Two circuit boards, a braking resistor and an interface box share one carrier inside a sealed rover hull. It must also take their heat.

Positions from its middle, x across, y along:
- Supports: four M4 standoffs at (±68, ±70).
- Boards, 112 x 72 mm, centred at (0, ±62), each on M3 posts at ±51.5, ±31.5 from its centre. The posts set the board 8 mm above the carrier's lower face.
- A soft heat pad, 88 x 16 x 6.5 mm, at (-5.6, -78) under the front board, to be squeezed by about a tenth.
- Resistor: M3 at (-27.9, 9.9) and (-46.2, -9.9); 17 W while the rover is towed.
- Box: M3 from below at (30, 0) and (66, 0).
- A battery socket, 19 x 11 mm, ends 0.5 mm below the carrier's middle. Its two contacts, 7.2 mm apart, and their 3.4 mm leads rise through.
- A motor lead to tie at each edge, at y = 85.

To come out, a computer on the wall at -x slides in to x = -73.2 over y ±54. Room: x ±79, y ±115. 40 a year.

Heat decides the material: the carrier is also the heat sink, so it is aluminium. Everything on it sits at one level, which makes it a flat laser-cut plate of 5052, 152 x 200 mm.

The thickness of 2.28 mm leaves 5.72 mm under the boards, which squeezes the 6.5 mm pad by 12 %. The plate stays closed under that pad. Both faces together have about 0.05 m²; at 8 W/m²K, 17 W would warm them by some 40 K, an estimate to be tested.

A notch in the edge on that side, 6 mm deep and 120 mm long, puts the edge at x = -70, so the computer passes with 3 mm to spare. The middle window of 26 x 16 mm lets the socket's contacts and leads through. There is a further window of 80 x 48 mm under the rear board.

Holes for clinched M3 posts and nuts are 4.2 mm. Two 3.2 mm holes, 5 mm from the side edges, take the cable ties.

CAD program (CadQuery, mm):

```python
"""Electronics tray. It is the heat sink of the front board and the braking resistor; the notch lets the computer come off the wall."""

import cadquery as cq

THIN = 2.28
CLEAR = {2.5: 2.9, 3: 3.4, 4: 4.5, 5: 5.5, 6: 6.6}  # ISO 273, medium
CLINCH = {3: (4.2, 6.3, 1.5), 4: (5.4, 7.9, 2), 5: (6.4, 8.7, 2), 6: (8.7, 11, 4)}  # self-clinching nuts: hole, body, height
PILLARS = (136, 140)
TRAY, TRAY_WINDOW, TRAY_NOTCH = (152, 200), (26, 16), (6, 120)
TRAY_TIE_Y = 85
BRAKE_X = -37
BRAKE_SCREWS = (18.3, 19.8)
INTERFACE_X = 48
INTERFACE_SCREWS = 36
BOARD_INSET = 4.5
POWER_BOARD, POWER_BOARD_Y = (112, 72), 62
DRIVE_BOARD, DRIVE_BOARD_Y = (112, 72), -62
TIE_HOLE = 3.2
TIE_INSET = 5


def grid(across, along):
    return [(sx * across / 2, sy * along / 2) for sx in (1, -1) for sy in (-1, 1)]


def board_holes(size):
    return grid(size[0] - 2 * BOARD_INSET, size[1] - 2 * BOARD_INSET)


def rounded_plate(width, height, radius):
    return cq.Workplane("XY").rect(width, height).extrude(THIN).edges("|Z").fillet(radius)


BOARD_SCREWS = [(x, y + at) for size, at in ((POWER_BOARD, POWER_BOARD_Y), (DRIVE_BOARD, DRIVE_BOARD_Y)) for x, y in board_holes(size)]
INTERFACE_HOLES = [(INTERFACE_X + s * INTERFACE_SCREWS / 2, 0) for s in (1, -1)]
BRAKE_HOLES = [(s * BRAKE_SCREWS[0] / 2, s * BRAKE_SCREWS[1] / 2) for s in (1, -1)]
TRAY_BRAKE_HOLES = [(BRAKE_X + x, y) for x, y in BRAKE_HOLES]

tray = (
    rounded_plate(*TRAY, 8)
    .cut(rounded_plate(*TRAY_WINDOW, 4))
    .cut(rounded_plate(2 * TRAY_NOTCH[0], TRAY_NOTCH[1], 4).translate((-TRAY[0] / 2, 0, 0)))
    .cut(rounded_plate(POWER_BOARD[0] - 32, POWER_BOARD[1] - 24, 8).translate((0, POWER_BOARD_Y, 0)))
)
for points, d in ((grid(*PILLARS), CLEAR[4]), (BOARD_SCREWS + TRAY_BRAKE_HOLES, CLINCH[3][0]), (INTERFACE_HOLES, CLEAR[3]),
                  ([(s * (TRAY[0] / 2 - TIE_INSET), TRAY_TIE_Y) for s in (1, -1)], TIE_HOLE)):
    tray = tray.cut(cq.Workplane("XY").pushPoints(points).circle(d / 2).extrude(THIN))

result = tray
```
